Under the cylinder of a prosthetic knee's damper lies an oil reservoir. This part separates its oil from a dry spring chamber below, and moves as the oil's volume changes. Depths are measured down from the reservoir's roof.

- Bore: 26 mm, aluminium, down to 19.4 mm; below that it widens for the bottom cap's thread.
- Three oil ways open through the bore's wall, the lowest edge of each at 4.2 mm. They must stay open.
- A check valve stands 1 mm out of the roof.
- The piston rod displaces 3.0 cm³ when the knee is fully bent, and the oil grows by up to 2.5 cm³ when hot.
- The bottom cap's rim, 19 to 28 mm in diameter, lies at 24.5 mm and is the lower stop.
- Spring: 18.2 mm outside, 14.6 mm inside. Its foot is at 30.5 mm, and it should be 23.5 mm long with the oil cold and the knee straight.
- Seal: an O-ring 22.5 x 2.
- During filling, an M3 rod through the bottom cap's centre must hold the part at its depth.
- Oil pressure: 0.7 to 1.9 bar above that of the air shut in the spring chamber.
- 300 a year.

The oil needs 5.5 cm³ of room, which is 10.4 mm of travel in a 26 mm bore. If the crown starts at 4.5 mm, clear of the check valve and just below the oil ways, 20 mm remain above the stop. A piston 9.5 mm long leaves 10.5 mm of travel, and is still long enough not to tip: at the stop only its upper 4.4 mm are guided by the bore, but with 0.08 mm of play it leans no more than about 1 degree. The O-ring's groove lies near the crown, so that it ends at 19.2 mm there, still inside the bore.

To fit the spring into that height, its upper end goes inside the piston. An annular room, 6 to 19 mm in diameter and 7 mm deep, takes it and leaves a 2.5 mm crown. The spring is then 23.5 mm long, as asked. The boss left in the middle is tapped M3 for the filling rod.

The pressure is low, so the size follows from the travel and the O-ring groove. The piston is turned from 7075 to 25.92 mm, and the spring's room is milled. Hard anodising keeps it from galling in an aluminium bore.

CAD program (FreeCAD, mm):

```python
"""Floating piston. The origin is the middle of the crown's top, 4.5 mm under the reservoir's roof with the oil cold and the knee straight; Z points up to the roof."""

import FreeCAD as App
import Part
from FreeCAD import Vector

UP = Vector(0, 0, 1)
BORE_D = 26
FLOAT_H = 9.5
FLOAT_CROWN = 2.5
FLOAT_ROOM_D = 19
FLOAT_BOSS_D = 6


def peg(d, at, along, length):
    return Part.makeCylinder(d / 2, length, at, along)


def drill(shape, at, along, d, depth, pitch=0):
    shape = shape.cut(peg(d, at, along, depth))
    if pitch:
        shape = shape.cut(peg(d - pitch, at, along, depth + 3 * pitch))
    return shape


def turned(outside):
    """Revolves a solid section given as its outside, as r, z from the bottom up."""
    section = [*outside, (0, outside[-1][1]), (0, outside[0][1]), outside[0]]
    face = Part.Face(Part.makePolygon([Vector(r, 0, z) for r, z in section]))
    return face.revolve(Vector(0, 0, 0), UP, 360)


def shaft_line(d, low, high, bevel=0.4):
    return [(d / 2 - bevel, low), (d / 2, low + bevel), (d / 2, high - bevel), (d / 2 - bevel, high)]


def ring_groove(d, root_d, z, width):
    return [(d / 2, z - width / 2), (root_d / 2, z - width / 2), (root_d / 2, z + width / 2), (d / 2, z + width / 2)]


def sleeve(bore, d, at, length):
    return peg(d, at, UP, length).cut(peg(bore, at, UP, length))


PISTON_D, PISTON_ROOT_D = BORE_D - 0.08, 22.7
FLOAT_RING_Z = -2.8
FLOAT = [*shaft_line(PISTON_D, -FLOAT_H, 0)[:2], *ring_groove(PISTON_D, PISTON_ROOT_D, FLOAT_RING_Z, 2.7), *shaft_line(PISTON_D, 0, 0)[2:]]
FLOAT_THREAD = (Vector(0, 0, -FLOAT_H), UP, 3, 4.5, 0.5)

part = turned(FLOAT)
part = part.cut(sleeve(FLOAT_BOSS_D, FLOAT_ROOM_D, Vector(0, 0, -FLOAT_H), FLOAT_H - FLOAT_CROWN))
part = drill(part, *FLOAT_THREAD)

result = part.removeSplitter()
Part.show(result)
```
